- Job: lets the exhaust air of a robot vacuum cleaner out through its round side wall and closes the opening neatly.
- Datum: the middle of the opening, on a flat plane 154.3 mm from the robot's axis; z points outward.
- Shell wall: outside radius 161 mm. Its opening is 27 mm high, 36.0 mm wide at the foot and 33.2 mm at the top, and is open downward, because the shell is lowered over this part.
- Behind the wall the shell has two upright slots, 2 mm wide from z = 0, with their floors 39.4 mm apart.
- Chassis: a slot right under the opening, 24.4 x 2.2 mm and 7.3 mm deep, must hold the part upright until the shell is on.
- Air arrives through a 12 x 13 mm duct window. Give at least 400 mm² of open area.
- A 12 mm test finger must not get in.
- Indoor dust; knocks from furniture.
- 100,000 a year.

The shell comes down from above, so the part has to stand by itself first and be caught without screws. A foot 24 mm wide and 7 mm long drops into the chassis slot. A flange 38.8 mm wide and 1.8 mm thick enters the shell's slots, and its chamfered top corners lead it in.

At 100,000 a year it is moulded in ABS. Everything opens along z, so the mould needs no slides. The gate sits on the flange, which the shell hides.

The frame follows the opening's leaning sides with 0.4 mm of gap, and its face curves round the robot at a radius of 160.2 mm, just inside the wall. For that it is trimmed by an arc round the robot's upright axis. A face that ran straight from side to side would stand 0.9 mm too far out at its sides at mid-height, about 0.3 mm proud of the wall, which draft has taken in to a radius of 160.8 mm there. The bars lie about 2 mm back from the face in the middle, where knocks don't reach them.

Six windows of 13.9 x 6.6 mm leave bars 1.8 mm wide. After draft they open about 527 mm², over three times the duct's 156 mm². Their 6.6 mm height stops the test finger.

CAD program (FreeCAD, mm):

```python
"""Grille."""

import math
import FreeCAD as App
import Part
from FreeCAD import Vector

SHUT_OFF = 3  # degrees, on the sides of notches, where the halves of a mould shut on each other
THIN = 1.8
R_BODY = 161
PORT_W, PORT_H, PORT_R = 34, 27, 154.3  # openings in the shell's wall, and the back of what fills them; their sides lean by 3 degrees
PORT_FOOT = (24, 7)


def lean(height, draft):
    return height * math.tan(math.radians(draft))


def rect(x0, x1, y0, y1):
    """The corners of a rectangle between two x and two y, anticlockwise."""
    return [(x0, y0), (x1, y0), (x1, y1), (x0, y1)]


def outline(points, r, z, inset=0):
    """A closed wire round anticlockwise points, with corners of radius r, then moved inward by inset."""
    corners = []
    for i, point in enumerate(points):
        before, p, after = Vector(*points[i - 1], z), Vector(*point, z), Vector(*points[(i + 1) % len(points)], z)
        u, v = (p - before).normalize(), (after - p).normalize()
        n, m = Vector(u.y, -u.x, 0), Vector(v.y, -v.x, 0)  # outward from the two sides
        centre = p - (n + m) * (r / (1 + n.dot(m)))
        middle = (n + m).normalize()
        corners.append([centre + d * (r - inset) for d in (n, middle, m)])
    edges = []
    for i, corner in enumerate(corners):
        edges.append(Part.Arc(*corner).toShape())
        edges.append(Part.LineSegment(corner[2], corners[(i + 1) % len(corners)][0]).toShape())
    return Part.Wire(edges)


def prism(points, r, z0, z1, draft):
    """A solid that has the outline's size at z0 and narrows toward z1."""
    inset = lean(abs(z1 - z0), draft)
    return Part.makeLoft([outline(points, r, z0), outline(points, r, z1, inset)], True, True)


def port_plan(side, end):
    """The corners of an opening in the shell's wall, grown at its sides and at its top and foot."""
    half, high = PORT_W / 2 + side, PORT_H / 2 + end
    return [(s * (half - lean(y, SHUT_OFF)), y) for s, y in ((-1, -high), (1, -high), (1, high), (-1, high))]


def port_plate():
    """The plate and the curved frame that fill an opening in the shell's wall."""
    frame = prism(port_plan(-0.1, -0.1), 0.8, THIN, 6.5, 1)

    r, turn = R_BODY - 0.8, math.radians(8)  # the face curves round the robot's upright axis
    x, z = r * math.sin(turn), r * math.cos(turn) - PORT_R
    curve = Part.BezierCurve()
    curve.setPoles([Vector(x, PORT_H, z), Vector(0, PORT_H, r / math.cos(turn) - PORT_R), Vector(-x, PORT_H, z)])
    curve.setWeight(2, math.cos(turn))  # a true arc; a whole cylinder fails to intersect here
    sides = Part.makePolygon([Vector(-x, PORT_H, z), Vector(-x, PORT_H, 0), Vector(x, PORT_H, 0), Vector(x, PORT_H, z)])
    face = Part.Face(Part.Wire([curve.toShape()] + sides.Edges))
    frame = frame.common(face.extrude(Vector(0, -2 * PORT_H, 0)))

    edge, foot, top = PORT_W / 2 + 2.4, 0.1 - PORT_H / 2, PORT_H / 2 + 2
    points = [(-edge, foot), (edge, foot), (edge, top - 2), (edge - 1.2, top), (1.2 - edge, top), (-edge, top - 2)]  # leads into the shell's slots
    flange = Part.Face(Part.makePolygon([Vector(*p, 0) for p in points + points[:1]])).extrude(Vector(0, 0, THIN))
    tongue = rect(-PORT_FOOT[0] / 2, PORT_FOOT[0] / 2, foot - PORT_FOOT[1], 0)
    tongue = Part.Face(outline(tongue, 1, 0)).extrude(Vector(0, 0, THIN))
    return flange.fuse(tongue).removeSplitter().fuse(frame).removeSplitter()


grille = port_plate()
grille = grille.cut(prism(port_plan(-1.3, -1.4), 1.4, 6.5, 3.6, 1))  # the bars lie back in their frame
for x in (-15.7 / 2, 15.7 / 2):
    for y in (-8.4, 0, 8.4):
        grille = grille.cut(prism(rect(x - 13.9 / 2, x + 13.9 / 2, y - 6.6 / 2, y + 6.6 / 2), 1.2, 3.6, 0, 1))

result = grille.removeSplitter()
Part.show(result)
```
